Please design the tray that hangs a robot's battery under its deck and holds the rear sockets. We need 150 a year, for dry halls.

Datum: deck underside, middle line; x forward, y left, z up, mm.

- Deck threads, M2: (-50.5, ±26), (27.5, 0), (-52, -43.3).
- Pack: 74 × 34 × 30, 140 g, front at x 18. Allow 2 for pads above and at each end, 0.5 for a liner. It leaves rearward; its catch takes an M3 screw at x -67.
- Leg servos: x -42 to 10, from 19.2 outward on both sides.
- Cable grommets, standing 1.5 out of the deck's underside: centred on (-66, ±29), 12.5 along x and 22 along y.
- Facing rear at x -79, as (y, z): battery plug 8.2 × 15.4 (28.5, -15.9), socket studs 22.5 apart vertically; fuse holder 7 × 13 (43, -21.9); network 13.5 × 16 (-31.2, -22.6); HDMI 15 × 5.6 (-44.5, -9.9); USB 13.2 × 5.8 (-46.6, -19.4); port-block screws M2.5 (-28, -8.4), (-43, -26.9).
- Cable ties: x -46, y ±25.5, z -24.4.

Plugs push with 45 N.

One folded sheet can carry the pack and turn both groups of sockets to the rear. I use 1.5 mm 5052, laser-cut, bent and anodised.

The floor's upper face lies 32.5 mm below the deck: pack 30, pad 2, liner 0.5. Between the leg servos there are 38.4 mm for a 34 mm pack, so I put no side walls there. The walls stand only behind x -45, 36 mm apart inside. A front wall stops the pack, and the rear stays open.

Each wall ends in a wing at x -79. The left one has the openings for plug and fuse, the right one those for the ports, with 0.2 mm of play round each socket. HDMI and USB sit far out on their wing, so a 5.8 mm wide stay runs from its top edge to the fourth deck screw and takes the plugs' push.

Tabs on the walls and the front take the other three screws. A slotted fin on each side takes a cable tie. The floor has a long opening.

CAD program (build123d, mm):

```python
"""Battery bay. Its left wall ends in a wing that turns the pack's socket and its fuse to the rear, beside the pack's way out.
The right wing holds the computer's ports; a stay to the deck takes the push of their plugs.
The deck's underside lies at z = -51.6 here; x and y are the brief's."""

import math
from build123d import *

X, Y, Z = Vector(1, 0, 0), Vector(0, 1, 0), Vector(0, 0, 1)
HIP_Z = -122.2
M2_CLEAR = 2.3
M25 = 2.5
M25_CLEAR = 2.7
M3_CLEAR = 3.4
STUD_HOLE = M25
FLANGE = 15
HORN = 21
THIN = 1.5
YOKE_REACH = 31.6
YAW_SERVO_Z = HIP_Z + YOKE_REACH + HORN
SEAT_T = 3
DECK = YAW_SERVO_Z + FLANGE + SEAT_T
BATTERY_L = 74
BATTERY_H = 30
BAY_FRONT = 20
PAD_T = 2
LINER_T = 0.5
BAY_FLOOR, BAY_HALF, BAY_REAR = DECK - PAD_T - BATTERY_H - LINER_T, 18, -76
BAY_SCREWS = [(-50.5, 26), (-50.5, -26), (27.5, 0), (-52, -43.3)]
PACK_REAR = BAY_FRONT - PAD_T - BATTERY_L
CATCH_X, CATCH_W = PACK_REAR - PAD_T, 18
BAY_WING_X = BAY_REAR - 2 * THIN
BAY_STRAP, FIN_X, FIN_TIP, FIN_Z, FIN_H = (-56, -45), -46, 29.5, -76, 9  # each leg's loom is tied to a fin of the bay
XT60_Y = 28.5
XT60_Z = -67.5
XT60_PITCH = 22.5
FUSE_AT = (43, -73.5)
FUSE_CUTOUT = (7, 13)
PORTS = {"RJ45": (-31.2, -74.2, 13.5, 16, 16), "HDMI A": (-44.5, -61.5, 15, 5.6, 11), "USB A": (-46.6, -71, 13.2, 5.8, 14)}
PORT_SCREWS = [(-28, -60), (-43, -78.5)]
PORT_PLAY = 0.2
PORT_WING_TIP = -55.5
PORT_STAY_W = 5.8


def symmetric(corners):
    """A whole outline from its right half, listed upward."""
    return [*corners, *((-c[0], *c[1:]) for c in reversed(corners))]


def outline(corners):
    """A face from corners (x, y) or (x, y, radius)."""
    points, turns = [Vector(c[0], c[1]) for c in corners], []
    for k, here in enumerate(points):
        radius = corners[k][2] if len(corners[k]) > 2 else 0
        back, on = (points[k - 1] - here).normalized(), (points[(k + 1) % len(points)] - here).normalized()
        if not radius:
            turns.append([here])
            continue
        half = math.acos(back.dot(on)) / 2
        leg, depth = radius / math.tan(half), radius / math.sin(half) - radius
        turns.append([here + back * leg, here + (back + on).normalized() * depth, here + on * leg])
    edges = []
    for turn, following in zip(turns, turns[1:] + turns[:1]):
        if len(turn) > 1:
            edges.append(Edge.make_three_point_arc(*turn))
        edges.append(Edge.make_line(turn[-1], following[0]))
    face = Face(Wire(edges))
    return face if face.normal_at().Z > 0 else -face


def oblong(x0, x1, y0, y1, radius=0):
    return outline([(x0, y0, radius), (x1, y0, radius), (x1, y1, radius), (x0, y1, radius)])


def side_plane(y):
    """Sketches in (x, z) at that y; extrusions run toward -Y."""
    return Plane.XZ.offset(-y)


def discs(points, diameter):
    return [Face(Wire.make_circle(diameter / 2, Plane((x, y, 0)))) for x, y in points]


def bend(start, end, out, inward, thickness, angle=90, radius=None):
    """The bend that follows a flat's edge. The edge lies on the inner face; out runs on from the flat."""
    start, end = Vector(start), Vector(end)
    edge = Face(Wire.make_polygon([start, end, end - inward * thickness, start - inward * thickness]))
    return Solid.revolve(edge, angle, Axis(start + inward * (radius or thickness), out.cross(inward)))


low, high, top, root = BAY_FLOOR + THIN, DECK - 2 * THIN, DECK - 0.5, BAY_HALF + 2 * THIN
rear, tip, (stay_x, stay_y) = BAY_REAR + 3, FUSE_AT[0] + FUSE_CUTOUT[0], BAY_SCREWS[-1]
near, far = stay_y + PORT_STAY_W / 2, stay_y - PORT_STAY_W / 2
(x0, x1), fin, fin_low, fin_high = BAY_STRAP, FIN_X - THIN, FIN_Z - FIN_H / 2, FIN_Z + FIN_H / 2
with BuildPart() as part:
    with BuildSketch(Plane.XY.offset(BAY_FLOOR)):
        add(oblong(BAY_REAR, BAY_FRONT - THIN, THIN - BAY_HALF, BAY_HALF - THIN))
        add([oblong(-45, 8, -8, 8, 6), *discs([(CATCH_X - CATCH_W / 2, 0)], M3_CLEAR)], mode=Mode.SUBTRACT)
    extrude(amount=-THIN)
    for s in (1, -1):
        inside, outside = s * (BAY_HALF - THIN), s * (BAY_HALF + THIN)
        add(bend((rear, inside, BAY_FLOOR), (fin, inside, BAY_FLOOR), Y * s, Z, THIN))
        with BuildSketch(side_plane(s * BAY_HALF)):
            add(outline([(BAY_REAR, low), (fin, low), (fin, high - 8, 3), (x1, high - 4, 3), (x1, high), (x0, high), (x0, high - 2, 1), (rear + 2, high - 2, 2),
                         (rear - 1, top), (BAY_REAR, top)]))
        extrude(amount=-s * THIN)
        add(bend((x0, outside, high), (x1, outside, high), Z, Y * s, THIN))
        add(bend((BAY_REAR, outside, low), (BAY_REAR, outside, top), -X, Y * s, THIN))
        add(bend((fin, outside, fin_low), (fin, outside, fin_high), X, Y * s, THIN))
        with BuildSketch(Plane.YZ.offset(FIN_X)):
            add(outline([(s * root, fin_low), (s * FIN_TIP, fin_low, 1.5), (s * FIN_TIP, fin_high, 1.5), (s * root, fin_high)]))
            with Locations((s * (FIN_TIP - 4), FIN_Z)):
                RectangleRounded(2, 4, 0.5, mode=Mode.SUBTRACT)
        extrude(amount=THIN)
    with BuildSketch(Plane.YZ.offset(BAY_WING_X)):
        add(outline([(-root, low), (-root - 2, low - 1.5, 2), (-46, low - 1.5, 3), (PORT_WING_TIP, -75.5, 3), (PORT_WING_TIP, high - 0.8, 3),
                     (far, high - 0.8, 0.7), (far, high), (near, high), (near, high - 0.8, 0.7), (near + 3, high - 0.8, 1), (near + 6, top, 2), (-root, top)]))
        for y, z, width, height, _ in PORTS.values():
            with Locations((y, z)):
                Rectangle(width + 2 * PORT_PLAY, height + 2 * PORT_PLAY, mode=Mode.SUBTRACT)
        add(discs(PORT_SCREWS, M25_CLEAR), mode=Mode.SUBTRACT)
    extrude(amount=THIN)
    add(bend((BAY_WING_X + THIN, far, high), (BAY_WING_X + THIN, near, high), Z, X, THIN))
    with BuildSketch(Plane.YZ.offset(BAY_WING_X)):
        add(outline([(root, low), (tip, low, 2), (tip, FUSE_AT[1] + 10, 3), (XT60_Y + 6, top, 3), (root, top)]))
        add(oblong(XT60_Y - 4.3, XT60_Y + 4.3, XT60_Z - 7.9, XT60_Z + 7.9, 1), mode=Mode.SUBTRACT)
        add(discs([(XT60_Y, XT60_Z + k * XT60_PITCH / 2) for k in (1, -1)], STUD_HOLE), mode=Mode.SUBTRACT)
        with Locations(FUSE_AT):
            Rectangle(FUSE_CUTOUT[0] + 0.2, FUSE_CUTOUT[1] + 0.2, mode=Mode.SUBTRACT)
    extrude(amount=THIN)
    add(bend((BAY_FRONT - THIN, THIN - BAY_HALF, BAY_FLOOR), (BAY_FRONT - THIN, BAY_HALF - THIN, BAY_FLOOR), X, Z, THIN))
    with BuildSketch(Plane.YZ.offset(BAY_FRONT)):
        add(outline(symmetric([(BAY_HALF - THIN, low), (BAY_HALF - THIN, low + 10, 3), (8, high - 6, 3), (8, high)])))
    extrude(amount=THIN)
    add(bend((BAY_FRONT + THIN, -8, high), (BAY_FRONT + THIN, 8, high), Z, X, THIN))
    with BuildSketch(Plane.XY.offset(DECK)):
        root = BAY_FRONT + 2 * THIN
        add(outline([(root, -8), (root + 8, -8, 2), (root + 8, 8, 2), (root, 8)]))
        root = BAY_HALF + 2 * THIN
        add([outline([(x0, s * root), (x1, s * root), (x1, s * (root + 8.5), 2), (x0, s * (root + 8.5), 2)]) for s in (1, -1)])
        add(outline([(BAY_REAR, far), (stay_x + 3.5, far, 2), (stay_x + 3.5, near, 2), (BAY_REAR, near)]))
        add(discs(BAY_SCREWS, M2_CLEAR + 0.1), mode=Mode.SUBTRACT)
    extrude(amount=-THIN)

result = part.part
```
